A battery stop slides along under a 3 mm plywood tray and is clamped by one M3 screw from below; needed is the piece on top of the tray that receives this screw. The tray's slot is 3.4 mm wide and 52 mm long, and the clamp must travel 38 mm along it. The screw is 10 mm long under its head and first passes the stop's 3 mm flange and the tray. Nobody can reach the top while tightening, so the piece must not turn. At launch the battery pushes the stop along the slot with 24 N. The yearly need is 40.

Since no spanner fits above the tray, the slot itself has to stop the nut from turning. I make the piece in sintered PA12 and leave it bare, with a 4 mm hole for a heat-set M3 insert, 5 mm long.

The body is 14 × 10 mm and 5.5 mm high, with rounded corners. After 3 mm of flange and 3 mm of tray, the screw still reaches 4 mm into it.

Two tongues hang into the slot, one on each side of the screw. They are 3.0 mm wide, so they slide with 0.2 mm of room on each side, and 2 mm deep, so they stay 1 mm short of the flange and never take the clamping force. Together they span 14 mm, which leaves exactly 38 mm of travel in the 52 mm slot.

With friction of 0.2 on the tray's two faces, holding 24 N takes a clamping force of 60 N, which an M3 screw gives easily.

The model, in OpenSCAD:

```openscad
// Stop slider. The stop's nut, on top of the tray; two tongues in the slot keep it from turning

$fn = 96;
eps = 0.01;

GAP = 0.2;  // room on each side of a tongue in the slot
M3_CLEAR = 3.4;
INSERT_WALL = 0.5;
PLY = 3;
SLIDER = [14, 10, 5.5];

module rounded_rectangle(x, y, r) {
    offset(r = r)
        square([x - 2 * r, y - 2 * r], center = true);
}

module tongue() {
    width = M3_CLEAR - 2 * GAP;
    translate([-2, -width / 2, -(PLY - 1)])
        cube([4, width, PLY - 1 + eps]);
}

module slider() {
    difference() {
        union() {
            linear_extrude(height = SLIDER[2])
                rounded_rectangle(SLIDER[0], SLIDER[1], 3);
            for (side = [-1, 1])
                translate([side * (SLIDER[0] - 4) / 2, 0, 0])
                    tongue();
        }
        translate([0, 0, -eps])
            cylinder(r = 1.5 + INSERT_WALL, h = SLIDER[2] + 2 * eps);
    }
}

slider();
```
